- Carries a servo motor's torque into the middle of a robot reducer: 3.6 N m rated, about 18 N m momentarily, 2,565 rpm.
- Datum: motor-side face of the planets, z = 0, positive away from the motor.
- Planets: three, z = 0 to 7, 68 teeth, module 1, 20°, shift −0.5, 69 mm over the tips, at 42 mm centre distance. The ratio is 4.25.
- Motor shaft: 19 mm diameter, 6 mm key, tip at z = −57, 40 mm long.
- The gear goes in with the motor, blind, through a passage 37 mm wide.
- Nothing beyond z = 10.5, where the robot's link begins.
- Grease surrounds the gear and must not run through it to the motor; the motor's own seal stops what passes outside.
- 3,000 a year.

The ratio asks for 16 teeth. A +0.5 shift thickens their roots and suits the planets' −0.5; the tips come to 19 mm. Each mesh carries only 150 N at rating.

Finding the planets blind is the harder part. They leave a 15 mm opening, so I cone the nose to 12.5 mm; the gear centres itself and then turns into mesh. The teeth are 11 mm long, to give that cone room.

Pinion and hub are one piece, turned from 16MnCr5 bar. The hub is 32 mm across, which leaves 3.3 mm at the keyway's corners and passes the 37 mm opening. Its bore is 31 mm deep and blind, so grease has no way through its end. A wider relief at the bottom lets the keyway tool run out, and an M6 set screw holds the gear on the shaft. The screw's hole opens into the bore, so the screw goes in on thread-locking compound, which seals the thread and keeps it from working loose.

Only the toothed end is carburised. A 14.4 mm neck behind the teeth frees the hob.

The part in CadQuery (millimetres):

```python
"""Input gear. The brief's datum, the planets' motor-side face, is at z = 72.5 here; +z points away from the motor."""

import math
import cadquery as cq

LEAD_IN = 0.5
MODULE, PRESSURE_ANGLE = 1, 20
BACKLASH = 0.03  # off each wheel's teeth
PINION_TEETH, PINION_SHIFT = 16, 0.5
DRILL_POINT = 140
CENTRE_HOLE_D = 3
CENTRE_DEPTH = CENTRE_HOLE_D / 2 / math.tan(math.radians(30))
PINION_D = MODULE * (PINION_TEETH + 2 + 2 * PINION_SHIFT)
PINION_W, Z_PINION = 11, 71.5
PINION_NOSE_D = 12.5  # the coned nose finds its way between the planets
INPUT_NECK_D, Z_INPUT_NECK, INPUT_SHANK_D = 14.4, 60, 20
HUB_D, Z_HUB, HUB_L = 32, -15, 38
MOTOR_SHAFT_D, KEY_W, KEY_ACROSS, MOTOR_BORE_L = 19, 6, 21.8, 31  # DIN 6885 keyway
KEY_RELIEF_D, KEY_RELIEF_W, MOTOR_DRILL = 26, 4, 17
SET_SCREW_D = 6
Z_SET_SCREW = -7


def polar(radius, angle):
    return radius * math.cos(math.radians(angle)), radius * math.sin(math.radians(angle))


def turned(*corners):
    """A turned solid, from the corners (diameter, z) of half its section."""
    return cq.Workplane("XZ").polyline([(d / 2, z) for d, z in corners]).close().revolve(360, (0, 0, 0), (0, 1, 0))


def end_chamfer(d, z, width):
    """The ring that a chamfer takes off the teeth at their upper end."""
    return turned((d + 2, z - width - 1), (d + 2, z + 1), (d - 2 * width - 2, z + 1))


def drill_point(d):
    return d / 2 / math.tan(math.radians(DRILL_POINT / 2))


def root_d(teeth, shift):
    return MODULE * (teeth - 2.5 + 2 * shift)


def tooth_half_angle(radius, teeth, shift, pressure_angle, thinner):
    """Degrees from an involute tooth's middle to its flank, at that radius."""
    alpha = math.radians(pressure_angle)
    there = math.acos(min(1, MODULE * teeth / 2 * math.cos(alpha) / radius))
    thickness = MODULE * (math.pi / 2 + 2 * shift * math.tan(alpha)) - thinner
    return math.degrees(thickness / (MODULE * teeth) + math.tan(alpha) - alpha - math.tan(there) + there)


def toothed(z, teeth, shift, pressure_angle, thinner, inner_d, outer_d):
    """An involute outline between two diameters, with a tooth on +y."""
    radii = (inner_d / 2, (inner_d + outer_d) / 4, outer_d / 2)
    root, mid, tip = [(r, tooth_half_angle(r, teeth, shift, pressure_angle, thinner)) for r in radii]
    pitch = 360 / teeth
    outline = cq.Workplane("XY", origin=(0, 0, z)).moveTo(*polar(root[0], 90 - root[1]))
    for k in range(teeth):
        middle = 90 + k * pitch
        outline = (
            outline
            .threePointArc(polar(mid[0], middle - mid[1]), polar(tip[0], middle - tip[1]))
            .threePointArc(polar(tip[0], middle), polar(tip[0], middle + tip[1]))
            .threePointArc(polar(mid[0], middle + mid[1]), polar(root[0], middle + root[1]))
            .threePointArc(polar(root[0], middle + pitch / 2), polar(root[0], middle + pitch - root[1]))
        )
    return outline.close()


z_floor, z_hub_end, z_end = Z_HUB + MOTOR_BORE_L, Z_HUB + HUB_L, Z_PINION + PINION_W
body = turned(
    (0, z_floor + drill_point(MOTOR_DRILL)), (MOTOR_DRILL, z_floor), (KEY_RELIEF_D, z_floor),
    (KEY_RELIEF_D, z_floor - KEY_RELIEF_W), (MOTOR_SHAFT_D, z_floor - KEY_RELIEF_W),
    (MOTOR_SHAFT_D, Z_HUB + LEAD_IN), (MOTOR_SHAFT_D + 2 * LEAD_IN, Z_HUB),
    (HUB_D - 2 * LEAD_IN, Z_HUB), (HUB_D, Z_HUB + LEAD_IN),
    (HUB_D, z_hub_end), (INPUT_SHANK_D, z_hub_end + (HUB_D - INPUT_SHANK_D) / 2),
    (INPUT_SHANK_D, Z_INPUT_NECK - (INPUT_SHANK_D - INPUT_NECK_D) / 2), (INPUT_NECK_D, Z_INPUT_NECK),
    (INPUT_NECK_D, Z_PINION), (0, Z_PINION))
pinion = (
    toothed(Z_PINION, PINION_TEETH, PINION_SHIFT, PRESSURE_ANGLE, BACKLASH, root_d(PINION_TEETH, PINION_SHIFT), PINION_D)
    .extrude(PINION_W)
    .cut(end_chamfer(PINION_D, z_end, (PINION_D - PINION_NOSE_D) / 2))
    .cut(turned((0, z_end), (CENTRE_HOLE_D, z_end), (0, z_end - CENTRE_DEPTH)))
)
keyway = cq.Workplane("XY", origin=(0, 0, Z_HUB)).box(
    KEY_ACROSS - MOTOR_SHAFT_D / 2, KEY_W, MOTOR_BORE_L - KEY_RELIEF_W, centered=(False, True, False))
set_screw = cq.Workplane("XZ", origin=(0, 0, Z_SET_SCREW)).circle(SET_SCREW_D / 2).extrude(-HUB_D)  # towards +y

result = body.union(pinion).cut(keyway).cut(set_screw)
```
